A welding torch's core carries 350 A, while the metal shell round it must stay dead. Something has to hold the core firmly in the shell and insulate it.

Datum: the shell's rear face; forward is positive.
- Shell: 26 mm bore, 46 mm deep, ending at an inward lip.
- Core: 20.05 mm across from 0 to 42 mm, and 16.9 mm from −6 to 0. It is pushed in from the front, with the torch's neck already brazed to it.
- Behind the core, from −18 to −6 mm, lies the live hexagon of a power pin, 17 mm across flats, which is screwed into the core.
- A 4 mm insulating dowel passes from shell to core at 15 mm.
- Behind the shell there is free room 31 mm across.
- The core must not slide either way. It runs warm.

400 are made each year.

Phenolic laminate insulates, stays stiff when warm and can be turned to a press fit, which a soft plastic would lose by creeping. The neck is brazed to the core beforehand, so the sleeve never sees that heat.

The sleeve is 26.05 mm outside and 20 mm inside: a 3 mm wall with 0.05 mm of press on both the shell and the core. It runs forward to the shell's lip and 12 mm out of the shell at the rear. That lengthens the path along the surface from live pin to shell.

Inside, a rib narrows the bore to 17 mm just behind the datum. The core's shoulder meets it from the front. The pin's hexagon, wider than 17 mm over its corners, stands 0.1 mm behind it, so the core is held both ways in the sleeve. The shell's lip stops the sleeve in front; toward the open rear, its press in the shell and the dowel hold it.

A 4 mm cross hole at 15 mm lets the dowel through to the core.

The part in build123d (millimetres):

```python
"""Body insulator. Its axis is z: the shell's rear face lies at z = 222, and +z points forward."""

import math
from collections import namedtuple
from build123d import *

STOCK = 3  # machining stock on castings
LEAD = 0.8  # lead-in of milled seats
BREAK = 0.5  # chamfer of turned edges
PRESS = 0.05
PITCH = {3: 0.5, 4: 0.7, 5: 0.8, 6: 1, 8: 1.25, 10: 1.5, 12: 1.75}
DRILL_POINT, JIG_POINT = 140, 118
AXES = {"X": ((1, 0, 0), (0, 1, 0), (0, 0, 1)), "Y": ((0, 1, 0), (1, 0, 0), (0, 0, 1)), "Z": ((0, 0, 1), (1, 0, 0), (0, 1, 0))}
Flat = namedtuple("Flat", "name way level rim height", defaults=(STOCK + 1,))
Seat = namedtuple("Seat", "name way level d height centre fit", defaults=((0, 0), False))
Boss = namedtuple("Boss", "name way level d height centre")  # a spigot: what stands round it is cut away
Pocket = namedtuple("Pocket", "name way level rim height")
Holes = namedtuple("Holes", "name way level spots d depth kind pitch", defaults=("drill", 0))


def polar(radius, angle, centre=(0, 0)):
    return (centre[0] + radius * math.cos(math.radians(angle)), centre[1] + radius * math.sin(math.radians(angle)))


def at(way, level, centre=(0, 0), turn=0):
    """The plane at that level which looks along way; its x lies turn degrees from u toward v."""
    n, u, v = (Vector(a) for a in AXES[way[1]])
    along_u, along_v = polar(1, turn)
    return Plane(n * level + u * centre[0] + v * centre[1], u * along_u + v * along_v, n if way[0] == "+" else -n)


def wrapped(rim, grow=0):
    """The face whose edge runs anticlockwise round the circles (u, v, r); a negative r is a hollow corner."""
    rim = [(u, v, r + grow) for u, v, r in rim]
    if len(rim) == 1:
        return Face(Wire.make_circle(rim[0][2], at("+Z", 0, rim[0])))
    normals = [math.degrees(math.atan2(b[1] - a[1], b[0] - a[0]) - math.acos((a[2] - b[2]) / math.dist(a[:2], b[:2]))) for a, b in zip(rim, rim[1:] + rim[:1])]
    edges = []
    for k, (a, b) in enumerate(zip(rim, rim[1:] + rim[:1])):
        come, go = normals[k - 1], normals[k]
        sweep = (go - come) % 360 if a[2] > 0 else -((come - go) % 360)
        edges.append(Edge.make_three_point_arc(*(polar(a[2], come + sweep * f, a) for f in (0, 0.5, 1))))
        edges.append(Edge.make_line(polar(a[2], go, a), polar(b[2], go, b)))
    return Face(Wire(edges))


def prism(axis, rim, start, end, grow=0, edges=(0, 0), draft=0):
    """The rim extruded along an axis from start to end, with these edge radii there, and narrowing by draft."""
    plane = at("-Y" if axis == "Y" else "+" + axis, start)
    way = Vector(AXES[axis][0]) * math.copysign(1, end - start)
    outline = plane * wrapped(rim, grow)
    with BuildPart() as block:
        extrude(outline if outline.normal_at().dot(way) > 0 else -outline, amount=abs(end - start), taper=draft)
        for radius, side in zip(edges, (0, -1)):
            if radius:
                fillet(block.faces().sort_by(Axis((0, 0, 0), way))[side].edges(), radius)
    return block.solid()


def revolved(axis, profile, centre=(0, 0)):
    """A round body from its half section: corners (radius, level), or (radius, level, rounding)."""
    with BuildPart() as part:
        with BuildSketch(Plane.XZ) as half:
            Polygon(*[p[:2] for p in profile], align=None)
            for p in profile:
                if len(p) > 2:
                    fillet(half.vertices().sort_by_distance((p[0], p[1], 0))[0], p[2])
        revolve(axis=Axis.Z)
    return at("+" + axis, 0, centre) * part.solid()


def stepped(start, outside, inside=(), chamfer=BREAK):
    """Half section of a turned piece. Steps are (diameter, end level), or (diameter, end diameter, end level) for a cone; every square edge is broken."""
    def side(steps):
        points, level = [], start
        for step in steps:
            points += [p for p in ((step[0] / 2, level), (step[-2] / 2, step[-1])) if p not in points[-1:]]
            level = step[-1]
        return points
    loop = side(outside) + side(inside or [(0, outside[-1][-1])])[::-1]
    profile = []
    for before, corner, after in zip(loop[-1:] + loop, loop, loop[1:] + loop[:1]):
        come, go = Vector(corner) - Vector(before), Vector(after) - Vector(corner)
        size = min(chamfer, come.length / 3, go.length / 3)
        square = corner[0] and come.normalized().cross(go.normalized()).Z > 0.9
        profile += [tuple(Vector(corner) - come.normalized() * size)[:2], tuple(Vector(corner) + go.normalized() * size)[:2]] if square else [corner]
    return profile


def tap_drill(holes):
    """Diameter and depth of the hole under a thread."""
    pitch = holes.pitch or PITCH[holes.d]
    return {8: 6.8, 12: 10.2}.get(holes.d, holes.d - pitch) if not holes.pitch else holes.d - pitch, holes.depth + 2 * pitch


def cutters(feature):
    """The room that a machined feature takes."""
    sign = 1 if feature.way[0] == "+" else -1
    if isinstance(feature, (Flat, Pocket)):
        return [prism(feature.way[1], feature.rim, feature.level, feature.level + sign * feature.height)]
    r = feature.d / 2
    if isinstance(feature, Boss):
        top = feature.height
        return [at(feature.way, feature.level, feature.centre) * revolved("Z", [(r, 0), (r + 50, 0), (r + 50, top + STOCK + 1), (r - LEAD, top + STOCK + 1), (r - LEAD, top), (r, top - LEAD)])]
    if isinstance(feature, Seat):
        mouth = [(r, feature.height - LEAD), (r + LEAD, feature.height)] if feature.fit else [(r, feature.height)]
        return [at(feature.way, feature.level, feature.centre) * revolved("Z", [(0, 0), (r, 0), *mouth, (0, feature.height)])]
    side, point = [(r, 0), (r, -feature.depth)], 0
    if feature.kind == "tap":
        d, depth = tap_drill(feature)
        side += [(d / 2, -feature.depth), (d / 2, -depth)]
    if feature.kind in ("tap", "blind ream", "dimple"):
        point = side[-1][0] / math.tan(math.radians(JIG_POINT if feature.kind == "dimple" else DRILL_POINT) / 2)
    hole = revolved("Z", [(0, 0), *side, (0, side[-1][1] - point)])
    return [at(feature.way, feature.level, spot) * hole for spot in feature.spots]


def machine(features):
    """Cuts the features out of the part that is being built."""
    for feature in features:
        add(cutters(feature), mode=Mode.SUBTRACT, clean=False)


def tooth_gaps(gear):
    """The gaps between involute teeth of 20 degrees; a tooth stands on +x."""
    m, pitch = gear.module, gear.module * gear.teeth / 2
    base, root, top = pitch * math.cos(math.radians(20)), pitch - 1.25 * m, pitch + 1.1 * m
    involute = lambda r: math.tan(math.acos(base / r)) - math.acos(base / r)
    half_gap = lambda r: math.degrees((math.pi / 2 * m + gear.backlash) / (2 * pitch) - involute(pitch) + involute(r))
    foot = max(base, pitch - 0.9 * m)
    flank = [(r, half_gap(r)) for r in (foot, (2 * foot + top) / 3, top)]
    floor = min(flank[0][1], math.degrees(0.42 * m / root))
    with BuildPart() as gap:
        with BuildSketch(Plane.XY.offset(gear.start - 0.1)):
            with BuildLine():
                for side in (1, -1):
                    ThreePointArc(*(polar(r, side * a) for r, a in flank))
                Polyline(polar(foot, flank[0][1]), polar(root, floor), polar(root, -floor), polar(foot, -flank[0][1]))
                Polyline(polar(top, flank[2][1]), (top + m, 0), polar(top, -flank[2][1]))
            make_face()
        extrude(amount=gear.end - gear.start + 0.2)
    return [Rot(0, 0, 360 * (k + 0.5) / gear.teeth) * gap.solid() for k in range(gear.teeth)]


Turned = namedtuple("Turned", "start outside inside features chamfer", defaults=((), (), BREAK))


def blank(piece):
    return revolved("Z", stepped(piece.start, piece.outside, piece.inside, piece.chamfer))


CORE_D = 20
CORE_X = 216
SLEEVE_D = 26
SHELL_X = 222
SHELL_LIP = 268
CORE_DOWEL = (4, 10)
CORE_DOWEL_X = 237
RIB_D = 17
BODY_INSULATOR = Turned(CORE_X - 6, [(SLEEVE_D + PRESS, SHELL_LIP)], [(CORE_D, CORE_X + 0.1), (RIB_D, SHELL_X), (CORE_D, SHELL_LIP)],
                        [Holes("dowel", "+X", SLEEVE_D / 2 + PRESS, [(0, CORE_DOWEL_X)], CORE_DOWEL[0], 4)], 0.3)
piece = BODY_INSULATOR
gear = None
keyway = None

with BuildPart() as part:
    add(blank(piece))
    machine(piece.features)
    if gear:
        add(tooth_gaps(gear), mode=Mode.SUBTRACT)
    if keyway:
        with Locations((keyway.to / 2, 0, 0)):
            Box(keyway.to, keyway.width, 1000, mode=Mode.SUBTRACT)

result = part.solid()
```
